- One of four landing legs of a 6.5 kg drone. It plugs in under the belly by hand and carries a skid.
- Datum: middle of the belly rail, on the leg's axis.
- Rail socket: 14.4 mm wide, 8.4 mm high, horizontal, from 1.5 to 50 mm out.
- Retaining screw: M3 from below, 14 mm out. Its nut is a 4 mm thick block bonded inside the leg.
- Skid axis: 276 mm out, 234 mm down.
- Skid fitting: a tongue of 12.1 × 6.1 mm, 10 mm long, bonded in the leg's lower end. That end is 275.6 mm out and 212.6 mm down, pointing 8° outward of straight down.
- A camera hangs between the legs; leave it as much room and view as possible.
- Landing at 0.7 m/s: 86 N upward at the skid, no permanent set. There is no other spring.
- 1,200 a year.

The leg is also the spring, so it needs a strong material that bends some way and comes back. I use flat 7075-T6 tube, 14 × 8 × 0.8 mm, which slides into the socket with 0.2 mm of play each side.

A straight strut would cut across the camera's space. This leg runs level out of the socket, turns down through 82° on a 224 mm radius and ends in 20 mm of straight for the fitting. Rolling needs no shaped die, and at this radius it strains the outer skin by only 4 / 224 = 1.8%.

The highest stress is at the socket's mouth: 86 × 226 / 82 mm³ = about 240 MPa, half of yield. The foot rises 0.36 × 86 × 224³ / (71,700 × 326) = about 15 mm, which softens the landing.

The 3.4 mm screw hole pierces only the lower wall, 12.5 mm from the inner end, where little bending is left.

The model, in CadQuery:

```python
"""Leg."""

import math
import cadquery as cq

M3_CLEAR = 3.4
LEG_W = 14
LEG_T, LEG_WALL, LEG_CORNER = 8, 0.8, 0.8
LEG_KNEE, LEG_BOW_R, LEG_BOW, LEG_FOOT = 51, 224, 82, 20  # side view
LOCK_X = 14
STOP_D = 3
LEG_START = STOP_D / 2


def make_leg():
    """A flat bow; its origin is the middle of the end that plugs into the rail."""
    top = LEG_KNEE - LEG_START
    bow = math.radians(LEG_BOW)
    bow_end = (
        top + LEG_BOW_R * math.sin(bow),
        -LEG_BOW_R * (1 - math.cos(bow)),
    )
    path = (
        cq.Workplane("XZ")
        .lineTo(top, 0)
        .tangentArcPoint(bow_end, relative=False)
        .polarLine(LEG_FOOT, -LEG_BOW)
    )
    section = (
        cq.Sketch()
        .rect(LEG_W, LEG_T)
        .vertices()
        .fillet(LEG_CORNER)
        .reset()
        .rect(LEG_W - 2 * LEG_WALL, LEG_T - 2 * LEG_WALL, mode="s")
    )
    lock_hole = (
        cq.Workplane("XY", origin=(LOCK_X - LEG_START, 0, 0))
        .circle(M3_CLEAR / 2)
        .extrude(-LEG_T)
    )
    return cq.Workplane("YZ").placeSketch(section).sweep(path).cut(lock_hole)


result = make_leg()
```
